In a plug-in power contact, four copper fingers lie side by side on each face of a 12 mm blade. I need the part that presses one such row down. Every finger must be pressed separately, both ahead of and behind its middle, because blade and fingers never lie quite true.

Datum is the blade's mid-plane where it crosses the cage, a 1.5 mm sheet standing square to the fingers. The fingers are 8 thick at 8.1 pitch. Their straight backs are 19 from the datum plane and run from 23 in front of the cage to 33 behind. They pass through a window in the cage, 32.6 wide, whose outer edge is 24 from the datum plane. The part goes in from the rear and reacts against that edge. It is fitted before the blade is plugged in, while the fingers can still sink 1.2 at the cage.

Each finger carries 100 A, so expect warmth. There are 24 to a breaker, 12 000 a year.

There is 5 mm between the finger backs and the window's edge, enough for a leaf that spans the cage like a bow. Stainless 301 spring strip, 0.8 thick, keeps its force when warm and needs no plating. At 12 000 a year it is blanked and formed in a press tool.

The leaf is 32 wide, for the 32.6 window. Three 1 mm slits from each end, at the fingers' pitch, make four arms a side, so each finger has its own pair. The arms touch 19 ahead of and behind the cage, and their ends turn up so that they don't dig in.

The middle dips between two shoulders 6 either side. The shoulders stand higher than the window's edge, so the leaf snaps through and the dip then holds it under the edge. The arms are formed lower than they sit when fitted, which gives the pressure.

The program draws the leaf in its free shape, 6 mm from arms to dip. At 5 mm, just the gap, it would not press at all. The arms therefore lie 1 mm lower than the finger backs let them. That gives about 25 N an arm at some 540 MPa, which hard-rolled 301 bears. The shoulders then stand 2.3 too high for the window, of which the sinking fingers give 1.2 and the leaf flexes the rest, so it must go in before the blade.

The part in OpenSCAD (millimetres):

```openscad
// Cluster leaf spring in its free shape, as the press tool forms it.
// The origin lies on the finger backs, 19 from the blade's mid-plane, in the middle of the cage's sheet.
// x runs across the fingers, y along them, and z away from the blade.

$fn = 96;

eps = 0.01;
SIDES = [-1, 1];
CLUSTER_PITCH = 8.1;
LEAF_T = 0.8;
LEAF_DIP = 4.6;
LEAF_W = 32;

function polar(origin, radius, angle) = origin + radius * [cos(angle), sin(angle)];

function heading(a, b) = atan2(b.y - a.y, b.x - a.x);

// One skin of the sheet: side 1 lies left of the path, -1 right of it.
function skin(t, r, path, side) =
    let (
        last = len(path) - 1,
        ways = [for (i = [0 : last - 1]) heading(path[i], path[i + 1])],
        middle_r = r + t / 2,
        steps = ceil($fn / 8)
    )
    [
        polar(path[0], side * t / 2, ways[0] + 90),
        for (i = [1 : last - 1])
            let (
                turn = ways[i] - ways[i - 1],
                bend = sign(turn) * middle_r,
                centre = polar(path[i], bend / cos(turn / 2), ways[i - 1] + turn / 2 + 90)
            )
            for (k = [0 : steps])
                polar(centre, side * t / 2 - bend, ways[i - 1] + turn * k / steps + 90),
        polar(path[last], side * t / 2, ways[last - 1] + 90)
    ];

// The section of sheet t thick along a middle line, with inside radius r.
module bent(t, r, path) {
    upper = skin(t, r, path, 1);
    polygon(concat(
        skin(t, r, path, -1),
        [for (i = [len(upper) - 1 : -1 : 0]) upper[i]]
    ));
}

// The arms reach 1 below the finger backs, which lift them when the leaf is fitted.
half = [[1.6, LEAF_DIP], [6, 6.3], [19, -0.95], [23, 0.55]];

// its dip clicks under the cage's bar
module leaf() {
    difference() {
        rotate([90, 0, 90])
            linear_extrude(LEAF_W, center = true)
                bent(LEAF_T, 4 * LEAF_T, concat(
                    [for (i = [len(half) - 1 : -1 : 0]) [-half[i].x, half[i].y]],
                    half
                ));

        for (k = [-1 : 1], s = SIDES)
            translate([k * CLUSTER_PITCH - 0.5, s * 17 - 8, -2])
                cube([1, 16, 9 + eps]);
    }
}

leaf();
```
